A floor-standing robot arm, built 2000 times a year, needs a foot that carries its turning column and houses the first drive. Measured from the turning axis at floor level (x forward, z up), four M10 studs 35 mm high stand at (±80, ±80) and two 8 mm dowels at (0, ±80). The drive's 128 mm disc lies at z 157.5 with a 100 mm spigot and twelve M5 on a 116 mm circle; its motor, 80 mm square, hangs down to z 51.5. The column's rim, 97 mm in radius, turns 1 mm above z 211. A cable loop 13 mm thick rolls round the drive at 71.5 mm radius, from z 86 to 206. A 112 × 96 mm connector plate centred at (−155, 0, 143) faces back and up at 45°. A 274 × 110 mm cover centred at (−66, 0) shuts the underside with six M4. The block that stops the column's turning sits in the rim at (0, −84, 195) on two M5, a felt strip 3.2 mm wide at 93.4 mm radius closes the seam under the column, and a sprung pin in the column finds its zero in a notch at (−100, 0, 211). Two earth leads are screwed on from below with M5 at (−55, ±20, 66), and a cable tie holds the loop's lower end with an M4 at z 80. The arm turns the foot with 350 N m and tilts it with 400 N m, among splashes, on 350 × 230 mm of floor.

The drive, the cable loop and the connectors each need a room, and the rooms open into one another. I cast the foot in A356 with sand cores and mill only the seats, which carry 2 mm of stock.

The drive stands on an inner tower with a 12.5 mm wall. Its outside radius of 63.5 mm and the channel's outer wall at 80.5 mm leave the loop more than 1 mm on each side. The channel's top 51 mm is bored smooth to 159 mm, because the cables slide there. A 56 × 44 mm window lets them in from the box behind, whose sloping face takes the connector plate.

Tilting by 400 N m pulls each of two studs with 400 / 0.16 / 2 = 1.3 kN, which the foot, 15 mm thick under the washers, spreads. Foot, washer and nut use 25 of the studs' 35 mm. An opening in the underside lets the motor in from below.

CAD program (CadQuery, mm):

```python
"""Base."""

import math
import cadquery as cq

DRAFT, STOCK, LEAD = 1.5, 2, 0.5  # degrees on castings; on cast faces that are machined; lead-in chamfers
FOOT_X, FOOT_Y, FOOT_T, FOOT_CUT, FOOT_PITCH = 207, 209, 17, 22, 160
BARREL_R = 97
BARREL_FOOT_R = 101
BASE_TOP = 211
BOX_REAR, BOX_HALF, BOX_TOP, BOX_R, BOX_KNEE, BOX_SLOPE = -214, 64, 198, 32, 84, 45
PITCH = {3: 0.5, 4: 0.7, 5: 0.8, 6: 1, 8: 1.25, 10: 1.5, 12: 1.75}
CLEAR = {3: 3.4, 4: 4.5, 5: 5.5, 10: 11}
FLANGE_PCD, FLANGE_COUNT, FLANGE_CLOCK, FLANGE_SPIGOT = 116, 12, 15, 100
BASE_WALL, SLOPE_WALL, DECK_UNDER, DECK_TOP, TOWER_TOP, TOWER_R, TOWER_LIP = 15, 14, 68, 80, 157.5, (51, 63.5), 8  # the A1 drive stands on a tower
CHANNEL_R, CHANNEL_BORE, CHANNEL_WINDOW, CHANNEL_BACK = 80.5, (159, 51), (56, 44, 6), 92  # round it the harness loop lies in a channel, whose wall is bored where the loop slides
STOP_ANGLE = 90
STOP_POCKET = (83.65, 20, 12.7, 16)
STOP_SCREWS = (85, 16.5)
FELT_R, FELT, FELT_GROOVE = 93.4, (3.175, 5), 3.2  # the strip that closes the seam under the column, squeezed 16%
LOOP_R = 71.5
LOOP_LOW = 102
TIE_DEEP, TIE_HOLE = 22, (0, 10)  # a cable tie on a saddle, which is screwed down so far under the harness's middle
TIE_ANGLE = 203
BOTTOM_X = -66
BOTTOM = (274, 110, 28)
BOTTOM_DEEP = 5.5
PLATE_AT = 84
PLATE = (112, 96, 10)
PIN_D = 8
PIN_Y = 80
BASE_EARTH = (-55, 20)
EARTH_BOSS = 14
EARTH_RISE = 2
FOAM = 3
SQUEEZED = 2 / 3
FRAME_W = 3.5
REBATE = FOAM * SQUEEZED
OPENINGS = dict(connectors=(96, 74, 12), bottom=(250, 86, 10))
GAUGE_R, GAUGE_ANGLE, GAUGE_ZERO = 100, 90, -90  # where the pin's point lies about its axis, and the axis's angle at the notch
NOTCH_ANGLE = 120
NOTCH_DEEP = 1
NOTCH_RUN = (-2, 6)


def level(z=0, way=1, x=0):
    """A plane at z whose normal points up (1) or down (-1)."""
    return cq.Plane((x, 0, z), (1, 0, 0), (0, 0, way))


def polar(r, angle):
    return r * math.cos(math.radians(angle)), r * math.sin(math.radians(angle))


def spoke(z, r, angle):
    """A level plane at the radius r and the angle, with x pointing outward."""
    return cq.Plane((*polar(r, angle), z), (*polar(1, angle), 0), (0, 0, 1))


def corners(long, wide):
    return [(i * long / 2, j * wide / 2) for i, j in ((-1, -1), (1, -1), (1, 1), (-1, 1))]


def pad(long, wide, radius, grow=0):
    return cq.Sketch().rect(long + 2 * grow, wide + 2 * grow).vertices().fillet(max(radius + grow, 1))


def prism(plane, sketch, start, end):
    return cq.Workplane(plane).workplane(offset=start).placeSketch(sketch).extrude(end - start)


def drafted(plane, size, start, end, degrees, grow=0):
    """A rounded block (length, width, corner radius) that narrows from start to end."""
    lean = abs(end - start) * math.tan(math.radians(degrees))
    return (
        cq.Workplane(plane)
        .placeSketch(
            pad(*size, grow).moved(cq.Location((0, 0, start))),
            pad(*size, grow - lean).moved(cq.Location((0, 0, end))),
        )
        .loft(ruled=True)
    )


def drilled(plane, spots, d, deep, core, floor):
    """Holes of diameter d, whose drill of radius core went on to the floor."""
    profile = [(0, 0.01), (d / 2, 0.01), (d / 2, -deep), (core, -deep), (core, -floor), (0, -floor - 0.6 * core)]
    hole = cq.Workplane("XZ").polyline(profile).close().revolve(360, (0, 0, 0), (0, 1, 0)).val()
    return cq.Workplane(plane).pushPoints(spots).eachpoint(lambda loc: hole.moved(loc), True)


def tapped(plane, spots, d, deep):
    """Threads are plain, at the major diameter."""
    return drilled(plane, spots, d, deep, (d - PITCH[d]) / 2, deep + 2 * PITCH[d])


def notch(plane):
    """The V along the plane's x, as a chamfer mill leaves it."""
    start, end = NOTCH_RUN
    high = NOTCH_DEEP + 0.5
    wide = high * math.tan(math.radians(NOTCH_ANGLE / 2))
    vee = (
        cq.Workplane("YZ", origin=(start, 0, 0))
        .polyline([(0, -NOTCH_DEEP), (wide, 0.5), (-wide, 0.5)])
        .close()
        .extrude(end - start)
    )
    for x in NOTCH_RUN:
        vee = vee.union(cq.Workplane(obj=cq.Solid.makeCone(0, wide, high, cq.Vector(x, 0, -NOTCH_DEEP), cq.Vector(0, 0, 1))))
    return cq.Workplane(obj=vee.val().moved(plane.location))


def rebate(seat, name):
    """The room for a foam frame, round an opening and inside its plate's screws."""
    return prism(seat, pad(*OPENINGS[name], FRAME_W), -REBATE, 0.5)


SLOPE = cq.Plane(
    (BOX_REAR, 0, BOX_KNEE),
    (math.cos(math.radians(BOX_SLOPE)), 0, math.sin(math.radians(BOX_SLOPE))),
    (-math.sin(math.radians(BOX_SLOPE)), 0, math.cos(math.radians(BOX_SLOPE))),
)
PLATE_SEAT = cq.Plane(SLOPE.toWorldCoords((PLATE_AT, 0, 0)), SLOPE.xDir, SLOPE.zDir)
BOTTOM_SEAT = level(BOTTOM_DEEP, -1, BOTTOM_X)
A1_NOTCH = spoke(BASE_TOP, GAUGE_R, GAUGE_ANGLE - GAUGE_ZERO)
STOP_SEAT = spoke(BASE_TOP - STOP_POCKET[3], 0, STOP_ANGLE + 180)
EARTH_SPOTS = [(0, -BASE_EARTH[1]), (0, BASE_EARTH[1])]


def above_slope(deep):
    """All that lies above the slope, or above a plane so deep under it."""
    return cq.Workplane(SLOPE).workplane(offset=-deep).rect(800, 800).extrude(400)


def base_skin():
    def plan(h):
        k = h * math.tan(math.radians(DRAFT))
        return (
            cq.Sketch()
            .rect(FOOT_X - 2 * k, FOOT_Y - 2 * k)
            .vertices()
            .chamfer(FOOT_CUT)
            .reset()
            .vertices()
            .fillet(14)
            .moved(cq.Location((0, 0, h)))
        )

    foot = cq.Workplane("XY").placeSketch(plan(-STOCK), plan(FOOT_T)).loft(ruled=True).faces(">Z").edges().fillet(2)
    barrel = cq.Solid.makeCone(BARREL_FOOT_R, BARREL_R, BASE_TOP + 2 * STOCK, cq.Vector(0, 0, -STOCK), cq.Vector(0, 0, 1))
    # the rear box, whose slope takes the connector plate
    box = (
        drafted(level(x=BOX_REAR / 2 + 10), (20 - BOX_REAR, 2 * BOX_HALF, BOX_R), -STOCK, BOX_TOP, 1.2)
        .cut(above_slope(STOCK))
        .faces()
        .filter(lambda f: f.normalAt().z > 0.5)
        .edges()
        .fillet(9)
    )
    return (
        foot.union(cq.Workplane(obj=barrel))
        .union(box)
        .union(drafted(PLATE_SEAT, PLATE, -STOCK - 1, 0, BOX_SLOPE + 2, 4.2))
        .union(drafted(A1_NOTCH, (20, 20, 4), -32, STOCK + 1, 2))  # the pad of the A1 notch
        .intersect(cq.Workplane("XY").box(600, 600, BASE_TOP, centered=(True, True, False)))
    )


def base_room():
    lower, (inner, outer), spigot, bore = BARREL_R - BASE_WALL + 1, TOWER_R, FLANGE_SPIGOT / 2, CHANNEL_BORE[0] / 2 - STOCK
    bored_to = BASE_TOP - CHANNEL_BORE[1]
    box = (
        prism(level(x=BOX_REAR / 2 + 20), pad(-BOX_REAR + 16, 2 * BOX_HALF - 2 * BASE_WALL - 4, BOX_R - 10), FOOT_T, BOX_TOP - 9)
        .cut(above_slope(SLOPE_WALL))
        .cut(cq.Workplane(level(DECK_UNDER)).circle(CHANNEL_BACK).extrude(BOX_TOP - DECK_UNDER))
    )
    points = [
        (0, FOOT_T), (lower + 1, FOOT_T), (lower, DECK_UNDER), (inner, DECK_UNDER),
        (inner, TOWER_TOP - TOWER_LIP), (spigot, TOWER_TOP - TOWER_LIP), (spigot, TOWER_TOP - LEAD), (spigot + LEAD, TOWER_TOP),
        (outer, TOWER_TOP), (outer, DECK_TOP), (CHANNEL_R, DECK_TOP), (CHANNEL_R, bored_to),
        (bore, bored_to + 6), (bore, BASE_TOP + STOCK), (0, BASE_TOP + STOCK),
    ]
    profile = (
        cq.Sketch()
        .face(cq.Wire.makePolygon([cq.Vector(*p) for p in points], close=True))
        .vertices(cq.selectors.BoxSelector((lower - 1, FOOT_T - 1, -1), (lower + 2, DECK_UNDER + 1, 1)))
        .fillet(5)
        .reset()
        .vertices(cq.selectors.BoxSelector((outer - 1, DECK_TOP - 1, -1), (CHANNEL_R + 1, DECK_TOP + 1, 1)))
        .fillet(2)
    )
    bosses = (
        cq.Workplane(level(DECK_UNDER - EARTH_RISE, x=BASE_EARTH[0]))
        .pushPoints(EARTH_SPOTS)
        .circle(EARTH_BOSS / 2)
        .extrude(EARTH_RISE + 1)
    )
    window = cq.Plane((0, 0, LOOP_LOW), (0, 1, 0), (1, 0, 0))
    return (
        cq.Workplane("XZ")
        .placeSketch(profile)
        .revolve(360, (0, 0, 0), (0, 1, 0))
        .union(prism(window, pad(*CHANNEL_WINDOW), -CHANNEL_BACK - 4, -LOOP_R))  # the harness enters the channel here
        .union(box)
        .union(prism(BOTTOM_SEAT, pad(*OPENINGS["bottom"]), -FOOT_T, BOTTOM_DEEP + STOCK))
        .union(prism(PLATE_SEAT, pad(*OPENINGS["connectors"]), -SLOPE_WALL - 3, STOCK))
        .cut(bosses)
    )


def stop_pocket():
    """A slot along an arc about the origin, so many degrees to each side of x."""
    r, turn, wide, deep = STOP_POCKET
    inside, outside = r - wide / 2, r + wide / 2
    x, y = polar(r, turn)
    dx, dy = polar(wide / 2, turn + 90)
    return (
        cq.Workplane(STOP_SEAT)
        .moveTo(*polar(outside, -turn))
        .threePointArc((outside, 0), polar(outside, turn))
        .threePointArc((x + dx, y + dy), polar(inside, turn))
        .threePointArc((inside, 0), polar(inside, -turn))
        .threePointArc((x + dx, -y - dy), polar(outside, -turn))
        .close()
        .extrude(deep + 1)
    )


def felt_ring():
    return (
        cq.Workplane(level(BASE_TOP - FELT_GROOVE))
        .circle(FELT_R + FELT[0] / 2)
        .circle(FELT_R - FELT[0] / 2)
        .extrude(FELT[1])
    )


base = (
    base_skin()
    .cut(base_room())
    .cut(prism(BOTTOM_SEAT, pad(*BOTTOM, 0.5), 0, BOTTOM_DEEP + 1))
    .cut(cq.Workplane(level(BASE_TOP - CHANNEL_BORE[1])).circle(CHANNEL_BORE[0] / 2).extrude(CHANNEL_BORE[1] + 1))
    .cut(notch(A1_NOTCH))
    .cut(stop_pocket())
    .cut(rebate(BOTTOM_SEAT, "bottom"))
    .cut(rebate(PLATE_SEAT, "connectors"))
    .cut(felt_ring())
)

flange_spots = [polar(FLANGE_PCD / 2, FLANGE_CLOCK + 360 * k / FLANGE_COUNT) for k in range(FLANGE_COUNT)]
stop_spots = [polar(STOP_SCREWS[0], way * STOP_SCREWS[1]) for way in (1, -1)]
bottom_spots = [(x, way * (BOTTOM[1] / 2 - 5)) for x in (-104, 0, 104) for way in (1, -1)]
base = (
    base.cut(tapped(level(TOWER_TOP), flange_spots, 5, 16))
    .cut(tapped(STOP_SEAT, stop_spots, 5, 15.5))
    .cut(tapped(level(DECK_UNDER - EARTH_RISE, -1, BASE_EARTH[0]), EARTH_SPOTS, 5, 10))
    .cut(tapped(PLATE_SEAT, corners(PLATE[0] - 14, PLATE[1] - 14), 4, 9))
    .cut(tapped(BOTTOM_SEAT, bottom_spots, 4, 7.5))
    .cut(tapped(spoke(LOOP_LOW - TIE_DEEP, LOOP_R, TIE_ANGLE), [TIE_HOLE], 4, 6.5))
    .cut(drilled(level(0, -1), [(0, PIN_Y), (0, -PIN_Y)], PIN_D, 10, PIN_D / 2 - 0.1, 11))
    .copyWorkplane(cq.Workplane(level(FOOT_T)))
    .rarray(FOOT_PITCH, FOOT_PITCH, 2, 2)
    .cboreHole(CLEAR[10], 22.5, STOCK)
)

result = base
```
